- Driven pulley and bearing housing of a robot's elbow; the forearm is fixed to it.
- Datum: the face away from the forearm, z toward the forearm.
- Belt: 5MGT, 375 mm long, 20 mm wide, standing 1.9 mm above the tooth tips. The motor pulley has 28 teeth, 96.66 mm away.
- Bearings: two of 20 x 32 x 7 mm, at z = 0 to 7 and 18.5 to 25.5, with a 30 mm bore between them.
- Forearm: its face lies at z = 20.5, with a 38 mm bore. On radius 24.5 it has six M3 threads, 60 degrees apart, and two holes for 4 mm dowels, opposite each other and midway between threads. A lip on it, 72.6 mm across, guides one edge of the belt; a flange on the motor pulley guides the other.
- The arm round the pulley leaves a 75 mm circle.
- Load: 1,530 N belt pull and 53 N m with the forearm blocked.
- It moves with the arm: keep it light. Two a year.

Belt length and centre distance leave one tooth count: 2 x 96.66 + 2.5 x (28 + 44) + 1.7 = 375 mm, so 44 teeth. They measure 68.9 mm over the tips and 72.7 mm over the belt, inside the 75 mm circle.

For two a year I buy toothed 6061-T6 bar, saw off a slice and turn it from both ends. No teeth need cutting.

The belt's middle lies between the two bearings, so neither carries its pull overhung. A hub 37.9 mm across goes on past the teeth into the forearm's bore and guides it on. It has 0.08 mm of play there, so the dowels, which fit closer, centre the forearm.

A ring pocket 16.5 mm deep lightens the body and takes the screw heads. It leaves a 4 mm web at the forearm, a 2.2 mm wall round the first bearing, and 1.5 mm under the tooth grooves. Four 10 mm holes lighten the web. Two dowels carry the torque: 53 / (2 x 0.0245) = 1,080 N each, 86 MPa in shear.

The model, in CadQuery:

```python
"""Elbow pulley."""

from math import cos, hypot, pi, radians, sin
import cadquery as cq

CLEAR = {2: 2.4, 2.5: 2.9, 3: 3.4, 4: 4.5, 5: 5.5, 6: 6.6}
LEAD = 0.3  # lead-in chamfer of seats, spigots and dowel holes
DOWEL_D = 4
TIGHT, BEARING_TIGHT = 0.02, 0.01  # press seats of dowels, and of the bearings' outer rings, are drawn this much under size; bore the bearing seats to N6, 0.012 to 0.028 under
PRESS_HOLE = DOWEL_D - TIGHT
SPIGOT = 0.08
BELT_PITCH = 5
BELT_W = 20
BELT_CORD = 0.57
ELBOW_TEETH = 44
GROOVE_W, GROOVE_DEPTH, GROOVE_TIP, TOOTH_LEAD = 3.1, 1.95, 0.5, 0.8  # 5MGT pulley stock, ISO 13050; the teeth are chamfered where the belt goes on
ELBOW_PULLEY_R = ELBOW_TEETH * BELT_PITCH / (2 * pi) - BELT_CORD
PULLEY_W = BELT_W + 0.5
PULLEY_HUB_R = 19
PULLEY_SCREW_R = 24.5
PULLEY_POCKET = (18.2, 31)
PULLEY_WEB = 4
PULLEY_SCREWS, PULLEY_DOWELS, PULLEY_HOLES, PULLEY_HOLE_D = [30 + 60 * k for k in range(6)], (0, 180), (60, 120, 240, 300), 10
ELBOW_BEARING, ELBOW_BEARING_Y = (20, 32, 7), (-23, -4.5)  # two 71804, back to back


def polar(radius, angles):
    """Points on a circle."""
    return [(radius * cos(radians(a)), radius * sin(radians(a))) for a in angles]


def broken(corners):
    """A turned outline from corners (r, z) or (r, z, chamfer)."""
    points = []
    for before, (r, z, *size), after in zip(corners[-1:] + corners, corners, corners[1:] + corners[:1]):
        for other in (before, after) if size else ():
            step = size[0] / hypot(other[0] - r, other[1] - z)
            points.append((r + (other[0] - r) * step, z + (other[1] - z) * step))
        if not size:
            points.append((r, z))
    return points


def pulley_sketch(radius, teeth):
    """The section of 5MGT pulley stock."""
    return (
        cq.Sketch()
        .circle(radius)
        .parray(radius - GROOVE_DEPTH + GROOVE_W / 2, 0, 360, teeth)
        .circle(GROOVE_W / 2, mode="s")
        .reset()
        .vertices()
        .fillet(GROOVE_TIP)
        .reset()
    )


PULLEY_L = ELBOW_BEARING_Y[1] - ELBOW_BEARING_Y[0] + ELBOW_BEARING[2]
ELBOW_SEAT_R, ELBOW_SHOULDER_R = (ELBOW_BEARING[1] - BEARING_TIGHT) / 2, 15
ELBOW_PULLEY = [(ELBOW_SEAT_R, 0, LEAD), (ELBOW_PULLEY_R + LEAD, 0, TOOTH_LEAD + LEAD), (ELBOW_PULLEY_R + LEAD, PULLEY_W), (PULLEY_HUB_R - SPIGOT / 2, PULLEY_W),
                (PULLEY_HUB_R - SPIGOT / 2, PULLEY_L, LEAD), (ELBOW_SEAT_R, PULLEY_L, LEAD),
                (ELBOW_SEAT_R, PULLEY_L - ELBOW_BEARING[2]), (ELBOW_SHOULDER_R, PULLEY_L - ELBOW_BEARING[2]), (ELBOW_SHOULDER_R, ELBOW_BEARING[2]), (ELBOW_SEAT_R, ELBOW_BEARING[2])]

turned = cq.Workplane("XZ").polyline(broken(ELBOW_PULLEY)).close().revolve(360, (0, 0), (0, 1))
pocket = cq.Workplane("XY").circle(PULLEY_POCKET[1]).circle(PULLEY_POCKET[0]).extrude(PULLEY_W - PULLEY_WEB)

result = (
    cq.Workplane("XY")
    .placeSketch(pulley_sketch(ELBOW_PULLEY_R, ELBOW_TEETH))
    .extrude(PULLEY_L)
    .intersect(turned)
    .cut(pocket)
    .copyWorkplane(cq.Workplane("XY", origin=(0, 0, PULLEY_W)))
    .pushPoints(polar(PULLEY_SCREW_R, PULLEY_SCREWS))
    .hole(CLEAR[3], PULLEY_WEB)
    .pushPoints(polar(PULLEY_SCREW_R, PULLEY_HOLES))
    .hole(PULLEY_HOLE_D, PULLEY_WEB)
    .pushPoints(polar(PULLEY_SCREW_R, PULLEY_DOWELS))
    .cskHole(PRESS_HOLE, PRESS_HOLE + 2 * LEAD, 90, PULLEY_WEB)
)
```
